- Trough of a sliding sanding head.
- Datum: slide centre, tray underside; x rearward, z up; mm.
- Floor (x, y): M10 at -225/-70/225, ±130; M8 22 either side of those x, ±172; sockets M40 at 340, -70 and M25 at 340, 0/70; M14 valve at 620, -130; M6 threads at 280, -130 and 540/760, -30/70.
- Walls, outside at y ±191 (x, z): 110 housings at -190, 122, on outer plates with M8 at -240/-90, 45/226 and -10, 122; M10 at 33/113, 19/235, adjustable by 6; M6 at 303/355, 242, at 482, 77/159.5/242 and at 778, 78/242; 38 actuators at 532, 121; grommets 24 at 550/748, 211.
- Crossbars, 20 thick, from x 492 and 790, above z 181.
- Cover at z 257: M6 threads every 211 from x -255, y ±178.
- 1,112 N at the housings; grit; 60 yearly.

Outer plates hold the bearings, so this part has to join many things in place rather than carry concentrated loads. Folded sheet suits that. I use 3 mm DC01, which bends cleanly, in a channel 1,076 mm long, 382 mm wide and 257 mm high.

Apart from the holes for clinch nuts, which are drilled, all openings are laser-cut in the flat. The lips are folded before the walls. Both walls carry the same pattern.

The top edges turn inward by 24 mm. These lips stiffen the long free edges and give the cover something to screw to. Sheet of 3 mm holds only three turns of an M6 thread, so lips and floor have 8.7 mm holes for clinch nuts.

Two pairs of notches, open at the top, take the crossbars; the rear pair is open to the rear as well. The ends stay open, so the motor and other units can slide in from the rear. The housing holes are 112 mm, 1 mm clear all round, since the outer plates do the locating.

The part in build123d (millimetres):

```python
"""Tray."""

from build123d import *

Z = Vector(0, 0, 1)
CLEAR = {3: 3.4, 4: 4.5, 5: 5.5, 6: 6.6, 8: 9, 10: 11, 12: 13.5, 16: 17.5}
CLINCH_HOLE = 8.7


def at_x(x):
    return Plane.YZ.offset(x)


def at_y(y):
    """Sketches here read (x, z)."""
    return Plane.XZ.offset(-y)


def facing(point, normal):
    return Plane(origin=point, z_dir=normal)


def corners(a, b, centre=(0, 0)):
    return [(centre[0] + i * a, centre[1] + j * b) for i in (-1, 1) for j in (-1, 1)]


def around(centre, points):
    return [(centre[0] + a, centre[1] + b) for a, b in points]


def on_z(z, points):
    return [(a, b, z) for a, b in points]


def outline(*points):
    """A closed outline through corners (a, b) or (a, b, radius)."""
    with BuildSketch() as sketch:
        turning = sum(p[0] * q[1] - q[0] * p[1] for p, q in zip(points, points[1:] + points[:1]))
        Polygon(*[p[:2] for p in points[:: 1 if turning > 0 else -1]], align=None)
        for p in points:
            if len(p) == 3:
                fillet(sketch.vertices().sort_by_distance((p[0], p[1], 0))[0], p[2])
    return sketch.sketch


def span(a0, a1, b0, b1, radius=0):
    """A rectangle between two pairs of limits."""
    return outline(*[(a, b, radius) if radius else (a, b) for a, b in ((a0, b0), (a1, b0), (a1, b1), (a0, b1))])


def drilled(points, way, d, depth):
    add([Solid.make_cylinder(d / 2, depth, facing(p, way)) for p in points], mode=Mode.SUBTRACT)


BEAM_X = (-225, -70, 225)
BEAM_HOLES, BEAM_END_HOLES = [(0, -130), (0, 130)], corners(22, 172)  # down into the carriage; up through the floor, beside the walls
HEAD_HOLES, FLOOR_HOLES = ([p for x in BEAM_X for p in around((x, 0), holes)] for holes in (BEAM_HOLES, BEAM_END_HOLES))
TRAY_FRONT, TRAY_REAR, TRAY_W, TRAY_H, TRAY_T, TRAY_LIP = -266, 810, 382, 257, 3, 24
INSIDE = TRAY_W / 2 - TRAY_T
SHAFT_X = -190
SHAFT_Z = 122
CHEEK_HOLES = [(-240, 45), (-240, 226), (-90, 45), (-90, 226), (-10, SHAFT_Z)]
COVER_Y, COVER_FIRST, COVER_PITCH = 178, -255, 211
LIP_SCREWS = [(COVER_FIRST + COVER_PITCH * k, s * COVER_Y) for s in (-1, 1) for k in range(5)]
POWER_SOCKET_D, SOCKET_D = 40, 25
HEAD_SOCKETS = [(340, -70), (340, 0), (340, 70)]  # motor power, resolver, signals
HEAD_AIR = (620, -130)
CHECK_D = 14
BOARD_AT = (650, 20)
JUNCTION_L = 200
JUNCTION_LUGS = corners(JUNCTION_L / 2 + 10, 50)
EARTH_STUD = (280, -130)
HOUSING_D = 110
MOTOR_X = 73
MOTOR_Z = 127
SPACER_Z = 108
SLOT = 6
MOUNT_HOLES = corners(40, SPACER_Z)
AXIS_Z, BAR_T, EAR_R = 211, 20, 30
BULKHEAD_X = 472
FRONT_BAR_X, REAR_BAR_X = BULKHEAD_X + BAR_T, TRAY_REAR - BAR_T
NOTCHES, NOTCH_Z = [(FRONT_BAR_X - 0.5, FRONT_BAR_X + BAR_T + 0.5), (REAR_BAR_X - 0.5, TRAY_REAR)], AXIS_Z - EAR_R - 0.5
BULKHEAD_SIDE = [(BULKHEAD_X + BAR_T / 2, z) for z in (77, 159.5, 242)]
STRUT_L = 24
STRUT_SIDE = [(REAR_BAR_X - STRUT_L / 2, z) for z in (78, 242)]
LEVER_X = 532
LEVER_ARM = 90
GROMMET_D, GROMMETS = 24, [(550, AXIS_Z), (748, AXIS_Z)]
VALVE_PLATE_T = 12
VALVE_PLATE_Z = 236
VALVE_PLATE_SIDE = [(x, VALVE_PLATE_Z + VALVE_PLATE_T / 2) for x in (303, 355)]


def mount_holes():
    return [(MOTOR_X + a, MOTOR_Z + b) for a, b in MOUNT_HOLES]


def lug_holes():
    return around(BOARD_AT, JUNCTION_LUGS)


half = TRAY_W / 2
with BuildPart() as tray:
    with BuildSketch(at_x(TRAY_FRONT)):
        add(span(-half, half, 0, TRAY_H, 2 * TRAY_T))
        add(span(-INSIDE, INSIDE, TRAY_T, TRAY_H - TRAY_T, TRAY_T), mode=Mode.SUBTRACT)
        add(span(TRAY_LIP - half, half - TRAY_LIP, TRAY_H / 2, TRAY_H), mode=Mode.SUBTRACT)
    extrude(amount=TRAY_REAR - TRAY_FRONT)
    with BuildSketch(at_y(half)):  # through both walls
        add([span(x0, x1, NOTCH_Z, TRAY_H) for x0, x1 in NOTCHES])
        with Locations((SHAFT_X, SHAFT_Z)):
            Circle(HOUSING_D / 2 + 1)
        with Locations((LEVER_X, AXIS_Z - LEVER_ARM)):
            Circle(20)
        with Locations(*GROMMETS):
            Circle(GROMMET_D / 2)
        with Locations(*mount_holes()):
            SlotCenterToCenter(SLOT, CLEAR[10])
        with Locations(*CHEEK_HOLES):
            Circle(CLEAR[8] / 2)
        with Locations(*BULKHEAD_SIDE, *STRUT_SIDE, *VALVE_PLATE_SIDE):
            Circle(CLEAR[6] / 2)
    extrude(amount=TRAY_W, mode=Mode.SUBTRACT)
    drilled(on_z(0, HEAD_HOLES), Z, CLEAR[10], TRAY_T)
    drilled(on_z(0, FLOOR_HOLES), Z, CLEAR[8], TRAY_T)
    drilled(on_z(0, HEAD_SOCKETS[:1]), Z, POWER_SOCKET_D + 0.5, TRAY_T)
    drilled(on_z(0, HEAD_SOCKETS[1:]), Z, SOCKET_D + 0.5, TRAY_T)
    drilled(on_z(0, [HEAD_AIR]), Z, CHECK_D + 0.5, TRAY_T)
    drilled(on_z(0, [EARTH_STUD, *lug_holes()]), Z, CLINCH_HOLE, TRAY_T)
    drilled(on_z(TRAY_H, LIP_SCREWS), -Z, CLINCH_HOLE, TRAY_T)

result = tray.part
```
